Hollow bamboo poles on an outdoor chair need their cut ends closed against rain. Each end has a 22 mm bore, opened to a 25 mm seat that is drilled 14.4 mm deep at its wall; the 118° drill point leaves a sloping ledge at the bottom. The closure should finish flush with the pole's end without measuring, and carries no load. A chair has ten such ends, which makes 20,000 pieces a year.

A short piece of bamboo dowel does this, and moves with damp much as the pole does. It is 24.9 mm across, which leaves 0.1 mm for glue.

The ledge can serve as the depth stop if the plug's end suits it. With a sharp edge, a 15 mm plug would land early and stand about 0.6 mm proud. With a 1 mm chamfer, the end face is 22.9 mm across and meets the slope 15.0 mm down, so the plug is pushed home until it stops and is then flush.

Both ends get the same chamfer, so it can go in either way round. It is cut from stock, chamfered, and varnished except on the glue faces.

The model, in CadQuery:

```python
"""Plug."""

import cadquery as cq

CHAMFER = 1
PLUG_SEAT_D, PLUG_LENGTH = 25, 15
GLUE_PLAY = 0.1
d = PLUG_SEAT_D - GLUE_PLAY

result = (
    cq.Workplane("YZ")
    .circle(d / 2)
    .extrude(PLUG_LENGTH)
    .edges("%CIRCLE")
    .chamfer(CHAMFER)
)
```
